The end wall of a robot cell is a 2 mm steel skin with a window on one side and an operator's console on the other. Between them it needs an upright on the inside, so that it does not give when someone leans on it. Allow 250 N at mid-height.

The upright stands between two level steel rails whose facing surfaces are 326 mm apart, and is joined to both. The skin has two M6 press nuts on one vertical line, 34 and 169 mm above the lower rail.

From that line, the window's pane begins 22 mm to one side. The side of a wiring box begins 20 mm to the other, and the upright may touch it.

The wall is welded and then coated as a whole. We build 60 cells a year.

This is a short beam, 326 mm long and loaded in the middle: 250 x 326 / 4 = 20.4 N m. The gap between pane and wiring box is 42 mm, so I take standard flat bar 40 mm wide, which leaves 2 mm to the pane.

The upper bolt hole lies almost at mid-span and decides the thickness. With a 6.6 mm hole, a 6 mm bar has a section modulus of 33.4 x 6² / 6 = 200 mm³ and sees 102 MPa. A 4 mm bar would see 229 MPa, practically the 235 MPa yield of S235.

The bar is sawn to length, drilled twice, bolted to the skin and only then welded between the rails. The 6.6 mm holes let the M6 bolts shift by 0.3 mm each way, which makes up for the drilling but not for a weldment's scatter. Mild steel suits, as it is coated with the wall.

CAD program (CadQuery, mm):

```python
"""Wall post, drawn lying down: x runs up from the lower rail's top, y = 0 is the line of the bolts, and z goes through the thickness."""

import cadquery as cq

CLEAR = {3: 3.4, 4: 4.5, 5: 5.5, 6: 6.6, 8: 9, 16: 17.5}
MID_POST, MID_POST_T, WALL_RAIL_H, WALL_RAIL_Z = 40, 6, 20, (1198, 1381, 1727)
WALL_CLIP_Z = (1425, 1560, 1695)

WALL_Z = [z + WALL_RAIL_H / 2 for z in WALL_RAIL_Z[:2]]  # the tops of the wall's two lower rails; the post stands on the second
WALL_H = [above - WALL_RAIL_H / 2 - z for z, above in zip(WALL_Z, WALL_RAIL_Z[1:])]
WALL_POST_HOLES = [(z - WALL_Z[1], 0) for z in WALL_CLIP_Z[:2]]

result = (
    cq.Workplane("XY")
    .box(WALL_H[1], MID_POST, MID_POST_T, centered=(False, True, False))
    .faces(">Z")
    .workplane(origin=(0, 0, 0))
    .pushPoints(WALL_POST_HOLES)
    .hole(CLEAR[6])
)
```
